This is the turning shell of a robot's hub motor, 2,000 a year, carrying 470 N at 50 mm from its inner end, 22 N m from the motor and 8 N m from a brake. From that end it takes a 32 × 4 mm shaft seal at 0, round a 25 mm sleeve; a 6 mm brake disc at 3, its 42 mm bore having flats 38 apart; a 6004 bearing (42 × 12) from 19 to 31; an encoder ring, 74 × 3, at 31; a magnet ring, 115 × 25, at 43, with a 0.5 mm air gap to the stator; and at 76 a cover, which holds the second bearing (a 6003, from 71 to 81), with a 115 × 3 mm spigot, six M4 screws and three M3 between them, all on a 126 mm circle. A wheel rim of 137 mm bore slides over it from 26, and the brake's 87 mm housing fills the space round the disc up to 12.

A 0.5 mm air gap leaves little room for runout, so bearing seat, encoder recess and magnet bore all open toward the cover and can be turned in one chucking. I turn the drum from 6061-T6 and anodise it.

The bearing seat is 0.02 mm under size, for a press fit in aluminium. Three M3 holes on a 48 mm circle take washers that overlap the bearing's outer ring by 1.5 mm and hold it on its shoulder. A recess 1.5 mm deep centres the encoder ring, and a ledge stops the magnet ring.

The outside is 136.92 mm, so the rim slides on with 0.08 mm of play. That leaves an 11 mm wall, with about 3.5 mm on each side of the M4 threads. The hub is 42 mm with two milled flats; 8 N m over the disc's 6 mm presses them with about 25 MPa at the edges, which this alloy bears easily.

The part in CadQuery (millimetres):

```python
"""Drum. Its axis is z, measured from the robot's middle: the inner end is at z = 179, the cover's face at z = 255."""

import cadquery as cq

RIM_PLAY = 0.08
CAP_SCREW_R = 63
DRUM_D = 137 - RIM_PLAY
DRUM = (204, 255)
ROTOR_D = 115
STACK = (222, 247)
INNER_BEARING = (20, 42, 12)  # 6004
INNER_AT = 198
DRUM_FLOOR = 210
HUB_D, HUB_FLATS, HUB, HUB_BOSS, SEAL = 42, 38, (179, 194), 60, (25, 32, 4)
SPACER = (20, 25, 30)  # IR 20 x 25 x 30: the axle nut clamps the 6004's inner ring through it, and the seal runs on it
DRUM_KEEPER_R = 24
DRUM_KEEPER_DEPTH = 8
ENCODER_RECESS = (74.1, 1.5)
SIDES = (-1, 1)
LEAD_IN = 0.5
TIGHT = 0.02  # a bearing's or rod's seat in aluminium is so much smaller

HUB_FLATS_END = HUB[1] - 2

DRUM_SEAT_R = (INNER_BEARING[1] - TIGHT) / 2
DRUM_OUTSIDE = [
    (HUB_D / 2 - LEAD_IN, HUB[0]),
    (HUB_D / 2, HUB[0] + LEAD_IN),
    (HUB_D / 2, HUB[1]),
    (HUB_BOSS / 2 - LEAD_IN, HUB[1]),
    (HUB_BOSS / 2, HUB[1] + LEAD_IN),
    (HUB_BOSS / 2, DRUM[0]),
    (DRUM_D / 2 - LEAD_IN, DRUM[0]),
    (DRUM_D / 2, DRUM[0] + LEAD_IN),
    (DRUM_D / 2, DRUM[1] - LEAD_IN),
    (DRUM_D / 2 - LEAD_IN, DRUM[1]),
]
RECESS_R, RECESS_TOP, HUB_BORE_R = ENCODER_RECESS[0] / 2, DRUM_FLOOR + ENCODER_RECESS[1], SPACER[1] / 2 + 1
DRUM_MOUTH = [
    (ROTOR_D / 2 + 0.5, DRUM[1]),
    (ROTOR_D / 2, DRUM[1] - 0.5),
    (ROTOR_D / 2, STACK[0]),
    (ROTOR_D / 2 - 2, STACK[0]),
    (ROTOR_D / 2 - 2, RECESS_TOP),
    (RECESS_R + 0.4, RECESS_TOP),
    (RECESS_R, RECESS_TOP - 0.4),
    (RECESS_R, DRUM_FLOOR),
    (DRUM_SEAT_R + 0.5, DRUM_FLOOR),
    (DRUM_SEAT_R, DRUM_FLOOR - 0.5),
    (DRUM_SEAT_R, INNER_AT),
    (17, INNER_AT),
    (17, INNER_AT - 1),
    (HUB_BORE_R, INNER_AT - 1),
]
DRUM_SEAL_SEAT = [
    (HUB_BORE_R, HUB[0] + SEAL[2]),
    (SEAL[1] / 2, HUB[0] + SEAL[2]),
    (SEAL[1] / 2, HUB[0] + 0.5),
    (SEAL[1] / 2 + 0.5, HUB[0]),
]
WHEEL_TAP_DEPTH, CAP_TAP_DEPTH = 12, 9

drum = (
    cq.Workplane("XZ")
    .polyline(DRUM_OUTSIDE + DRUM_MOUTH + DRUM_SEAL_SEAT)
    .close()
    .revolve(360, (0, 0), (0, 1))
)

# flats that drive the brake's disc
flats = (
    cq.Workplane("XY", origin=(0, 0, HUB[0]))
    .pushPoints([(0, side * (HUB_FLATS / 2 + HUB_D) / 2) for side in SIDES])
    .rect(HUB_D, HUB_D - HUB_FLATS / 2)
    .extrude(HUB_FLATS_END - HUB[0])
)
drum = drum.cut(flats)

rim = cq.Workplane("XY", origin=(0, 0, DRUM[1]))
floor = cq.Workplane("XY", origin=(0, 0, DRUM_FLOOR))
drum = drum.copyWorkplane(rim).polarArray(CAP_SCREW_R, 0, 360, 6).hole(4, WHEEL_TAP_DEPTH)
drum = drum.copyWorkplane(rim).polarArray(CAP_SCREW_R, 30, 360, 3).hole(3, CAP_TAP_DEPTH)
drum = drum.copyWorkplane(floor).polarArray(DRUM_KEEPER_R, 0, 360, 3).hole(3, DRUM_KEEPER_DEPTH)

result = drum
```
